We need a bracket that ties the end of an electric actuator to a flat plate; 120 a year. One pattern has to serve four places on a delivery robot.

Take the plate's face as datum. The pin's axis lies 22 mm above it and parallel to it. The actuator's eye is 20 mm wide, 10 mm in radius, with a 10 mm bore, and must swing freely. Past the eye the actuator widens, 24 mm from the pin at its foot and 16 mm at its rod. The pin is a shoulder screw, 10 mm across and 30 mm long under its head, with an M8 thread. The plate offers two M5 threads 64 mm apart, on a line parallel to the pin and directly under it.

Worst load: 1800 N, square to the pin, leaning down to 25° from the plate. It works outdoors and gets wet.

The load is modest, so the pin sets the shape. Its 30 mm shoulder has to pass the eye and one cheek: a gap of 20.4 and a cheek of 9.5 make 29.9. The pin then screws into an M8 thread in the other cheek. Medium threadlocker keeps the swinging eye from working it loose, so no nut or clip is needed.

At 25° the sideways part is 1630 N, 14 mm above the 8 mm base. Two cheeks 25.4 deep bend with 1630 × 14 / 2043 = 11 MPa, far below what 6061-T6 bears. The base leaves 4 mm under the eye. It is 76 long, which gives the M5 heads their full seat.

Each piece is sawn from flat bar 25.4 thick, milled from above in one setting and cross-drilled; the pin's seat is reamed in line with the thread. A casting would need a pattern and the same holes. Black anodising keeps the wet off.

The part in CadQuery (millimetres):

```python
"""Clevis."""

import cadquery as cq

CLEAR = {3: 3.4, 4: 4.5, 5: 5.5, 6: 6.6, 10: 11}
CLEVIS_L, CLEVIS_W, CLEVIS_H, CLEVIS_BASE, CLEVIS_PIN_Z = 76, 25.4, 34.925, 8, 22
CLEVIS_GAP = 20.4
CLEVIS_CHEEK = 9.5
CLEVIS_R = 10
CLEVIS_SCREW_X = 32
EYE_D = 10
UP = (True, True, False)


def make_clevis():
    cheeks = (
        cq.Workplane("XY")
        .box(CLEVIS_GAP + 2 * CLEVIS_CHEEK, CLEVIS_W, CLEVIS_H, centered=UP)
        .edges("|X and >Z")
        .fillet(CLEVIS_R)
        .cut(cq.Workplane("XY").box(CLEVIS_GAP, CLEVIS_W, CLEVIS_H, centered=UP))
    )
    base = (
        cq.Workplane("XY")
        .box(CLEVIS_L, CLEVIS_W, CLEVIS_BASE, centered=UP)
        .faces(">Z")
        .workplane()
        .rarray(2 * CLEVIS_SCREW_X, 1, 2, 1)
        .hole(CLEAR[5])
    )
    clevis = base.union(cheeks)
    for way, d in ((1, EYE_D), (-1, 8)):  # the pin's shoulder passes one cheek and screws into the other
        pin = (
            cq.Workplane("YZ", origin=(0, 0, CLEVIS_PIN_Z))
            .circle(d / 2)
            .extrude(way * CLEVIS_L / 2)
        )
        clevis = clevis.cut(pin)
    return clevis


result = make_clevis()
```
